The upper end of a quartz germicidal tube has to be steadied inside a lamp's cap, so that a knock on the cap doesn't reach the glass. The tube has two parallel legs, 17.5 mm in diameter and 20.5 mm apart between centres. The cap's underside has a round-ended recess for this part, 48 x 28 mm and 3 mm deep. To change the tube, the cap is pulled off upward by hand with this part staying in it. It lives in ultraviolet light, ozone and the tube's warmth. Ten a year are needed.

Silicone stands the light, ozone and warmth, and is soft enough for quartz. The ring is laser-cut from 3 mm sheet, which fills the recess's depth exactly.

Outside it is 48.4 x 28.4 mm, 0.2 mm oversize all round, so it squeezes into the recess and stays there when the cap comes off.

A close-fitting opening would cling to the tube along its whole edge and make the cap hard to pull. The opening therefore clears the legs by 1 mm, and only six round ribs of 1.5 mm radius touch them: one on either side of each leg and one at each outer end. As cut, each rib would press in by 0.15 mm; the squeeze into the recess brings the ring's inside in by about 0.2 mm more, so in the cap each rib presses in by about 0.35 mm and the rest of the opening clears the legs by about 0.8 mm. That centres the tube both ways while it still slides by hand.

At each rib about 5 mm of silicone lies between tube and cap to soak up a knock.

The model, in CadQuery:

```python
"""Tip ring."""

import cadquery as cq

TUBE_LEG_D = 17.5
TUBE_LEG_PITCH = 20.5
RING_T = 3
RING_GRIP = 0.2
TIP_RING = (48, 28)
TUBE_ROOM = 1
RIB_R = 1.5
RIB_GRIP = 0.15

grip, reach = 2 * RING_GRIP, TUBE_LEG_D + 2 * (RIB_R - RIB_GRIP)
opening = TUBE_LEG_D + 2 * TUBE_ROOM

ring = (
    cq.Workplane("XY")
    .slot2D(TIP_RING[0] + grip, TIP_RING[1] + grip)
    .slot2D(TUBE_LEG_PITCH + opening, opening)
    .extrude(RING_T)
)
side_ribs = (
    cq.Workplane("XY")
    .rarray(TUBE_LEG_PITCH, reach, 2, 2)
    .circle(RIB_R)
    .extrude(RING_T)
)
end_x = (TUBE_LEG_PITCH + reach) / 2
end_ribs = (
    cq.Workplane("XY")
    .pushPoints([(-end_x, 0), (end_x, 0)])
    .circle(RIB_R)
    .extrude(RING_T)
)

result = ring.union(side_ribs).union(end_ribs)
```
